This small piece puts the rotor of a 12,000 rpm centrifuge on its motor shaft, and it decides how true the rotor runs. Heights are from the rotor's underside, along the axis.

The shaft is 3.175 mm in diameter and ends at +4.7. Its last 8 mm have a flat, 1.2 mm from the axis, facing −y. The motor's boss comes up to −8.8 and must not be touched. The rotor's seat is a 30° cone (15° a side), 10 mm across at +3.5 and ending at +12. A plastic hub, 16 mm across at its neck and 47 mm at the flange on its top, has to hold on to the piece between −6.5 and −0.5, and drives the rotor with up to 25 N mm. The loaded rotor weighs about 0.15 kg. The piece must come off the shaft for service. 10,000 a year.

An eccentricity of 0.05 mm would shake the drive with 0.15 × 0.00005 × 1,257² ≈ 12 N. So the bore and the outer cone are turned in one chucking, in free-cutting C360 brass.

The bore is 3.19 mm, 0.015 mm over the shaft, and 12.2 mm deep. A smaller drilled hole continues above it and leaves a step, on which the shaft's end bottoms; that sets the rotor's height without a gauge.

An M3 set screw bears on the flat at +1.5. There it has 3.4 mm of brass to grip, and it lies above the plastic and below the cone, so it can be reached.

The body is 10 mm across and 19 mm long, from −7.5 to +11.5, which clears the motor's boss by 1.3 mm and stops short of the seat's end. A groove 2 mm wide and 0.8 mm deep keeps the hub from sliding off, and a knurl carries the torque.

The model, in CadQuery:

```python
"""Hub insert."""

import math
import cadquery as cq

WALL = 2.3
TOWER_Z = 71.5
SHAFT_L = 18
PLATE_T = 1.5
MOUNT_ABOVE = 2
SEAT_Z = 79
INSERT_D, INSERT_Z, INSERT_BORE, INSERT_PILOT, GROOVE_Z, GROOVE_W, SET_SCREW_Z = 10, -7.5, 3.19, 2.6, -3.2, 2, 1.5
CONE_Z, CONE_H, CONE_ANGLE = 3.5, 8, 15  # the brass cone that centres and carries the rotor
MOTOR_Z = TOWER_Z - WALL - MOUNT_ABOVE - PLATE_T
INSERT_DEPTH = MOTOR_Z + SHAFT_L - SEAT_Z - INSERT_Z


def tan(degrees):
    return math.tan(math.radians(degrees))


def turned(*points):
    """A solid of revolution about z through the points (r, z)."""
    return cq.Workplane("XZ").polyline(points).close().revolve(360, (0, 0, 0), (0, 1, 0))


def insert_blank():
    """The insert from outside: its groove and a knurl, which is not drawn, key it in the hub, and its cone stands bare."""
    r, top = INSERT_D / 2, CONE_Z + CONE_H
    return turned((0, INSERT_Z), (r - 0.3, INSERT_Z), (r, INSERT_Z + 0.3), (r, GROOVE_Z), (r - 0.8, GROOVE_Z), (r - 0.8, GROOVE_Z + GROOVE_W),
                  (r, GROOVE_Z + GROOVE_W), (r, CONE_Z), (r - CONE_H * tan(CONE_ANGLE), top), (0, top))


r, pilot_r, floor = INSERT_BORE / 2, INSERT_PILOT / 2, INSERT_Z + INSERT_DEPTH
bore = turned((0, INSERT_Z), (r + 0.3, INSERT_Z), (r, INSERT_Z + 0.3), (r, floor), (pilot_r, floor), (pilot_r, floor + 0.8), (0, floor + 1.6))
set_screw = cq.Workplane("XZ", origin=(0, 0, SET_SCREW_Z)).circle(1.5).extrude(INSERT_D)  # M3

result = insert_blank().cut(bore).cut(set_screw)
```
